The dry tank of a pole-mounted 12 kV circuit breaker needs a side wall, 3,000 a year, that is stiff and keeps out rain and dust; no conductor passes through it. Measured from the middle of its lower edge, on the outer face, it closes a frame 538 mm wide between the end walls and 363 mm high up to the bolting rim; the floor meets it at the bottom, a mounting rail lies against the lowest 6 mm outside, and four tabs stand on its inner face 342 mm up, beside insulating barriers that stand 87.5 and 250 mm to either side and end 8 mm behind the outer face. Half of the breaker's 180 kg, plus the tipping of 1.5 kN of line pull acting 0.8 m above mounting bolts 590 mm apart, puts up to 2.9 kN down through it.

The wall has to be closed, and stiff between its four edges. It is laser-cut from 3.04 mm mild steel and painted; as no conductor passes through it, magnetic steel won't heat here. The load is small: 2.9 kN / (538 × 3.04 mm) = 1.8 MPa. What flat sheet lacks is stiffness across its face.

One pressed rib gives that without added parts: a rectangle, 154 × 124 mm over its foot, with a leg toward each corner. It stands 7.5 mm outward. Pressed inward, it would reach 3.04 + 7.5 = 10.5 mm behind the outer face, and the barriers at 87.5 mm, which the legs cross, begin at 8 mm.

The legs end about 174 mm to either side, between the tabs near 87.5 and 250 mm, so every tab stands on flat sheet. The rib's flanks slope at 48° and its tightest bend has a radius of 4 mm, more than the sheet's thickness, which spares the metal in pressing.

The part in build123d (millimetres):

```python
"""Tank side. Origin on the outer face in the middle of the rib, 188 above the lower edge; y points up and z outward."""

from math import acos, atan2, cos, degrees, dist, radians, sin, tan
from build123d import *

WALL = 3.04
TANK_Y = 272
TANK_Z = 40
RIM_Z = 403
RIB_R, RIB_H, RIB_Z, RIB_SLOPE, RIB_CROWN, RIB_ROOT = 11, 7.5, 228, 48, 8.5, 4
RIB_SIDE = ((66, 51), (163, 157))
DOWN = (Align.CENTER, Align.CENTER, Align.MAX)


def polar(r, angle, about=(0, 0)):
    return about[0] + r * cos(radians(angle)), about[1] + r * sin(radians(angle))


def heading(a, b):
    return degrees(atan2(b[1] - a[1], b[0] - a[0]))


def arm(a, ra, b, rb, plane=Plane.XY):
    """Two round ends and the tangents between them."""
    way, side = heading(a, b), degrees(acos((ra - rb) / dist(a, b)))
    with BuildSketch(plane) as sketch:
        with BuildLine():
            ThreePointArc(polar(ra, way + side, a), polar(ra, way + 180, a), polar(ra, way - side, a))
            Line(polar(ra, way - side, a), polar(rb, way - side, b))
            ThreePointArc(polar(rb, way - side, b), polar(rb, way, b), polar(rb, way + side, b))
            Line(polar(rb, way + side, b), polar(ra, way + side, a))
        make_face()
    return sketch.sketch


def ribbed_slab(width, rib, inset):
    """A slab whose face, with the rib, lies so far behind the wall's outside."""
    (cx, cy), (tx, ty) = rib
    r = RIB_R - inset * tan(radians(RIB_SLOPE / 2))
    face = Plane.XY.offset(-inset)
    with BuildPart() as slab:
        with Locations((0, (TANK_Z + RIM_Z) / 2 - RIB_Z, -inset)):
            Box(width, RIM_Z - TANK_Z, 2 * WALL, align=DOWN)
        with BuildSketch(face) as star:
            Rectangle(2 * (cx + r), 2 * (cy + r))
            for sx, sy in ((1, 1), (-1, 1), (-1, -1), (1, -1)):
                add(arm((sx * cx, sy * cy), r, (sx * tx, sy * ty), r))
            fillet([v for v in star.vertices() if abs(v.X) < cx + 2 * r], 2 * RIB_R - r)
        extrude(amount=RIB_H, taper=90 - RIB_SLOPE)
        run = RIB_H / tan(radians(RIB_SLOPE))
        with BuildSketch(face.offset(RIB_H)):
            RectangleRounded(2 * (cx - r + run), 2 * (cy - r + run), 1.5 * RIB_R - r + run)
        extrude(amount=-RIB_H, taper=90 - RIB_SLOPE, mode=Mode.SUBTRACT)
        fillet(slab.edges().group_by(Axis.Z)[-1], RIB_CROWN - inset)
        flats = slab.faces().filter_by(Plane.XY).filter_by_position(Axis.Z, -inset - 0.01, -inset + 0.01).sort_by(SortBy.AREA)
        fillet(flats[0].edges() + flats[1].inner_wires().edges(), RIB_ROOT + inset)
    return slab.part


width = 2 * (TANK_Y - WALL)
rib = RIB_SIDE

with BuildPart() as wall:
    add(ribbed_slab(width, rib, 0))
    add(ribbed_slab(width, rib, WALL), mode=Mode.SUBTRACT)

result = wall.part
```
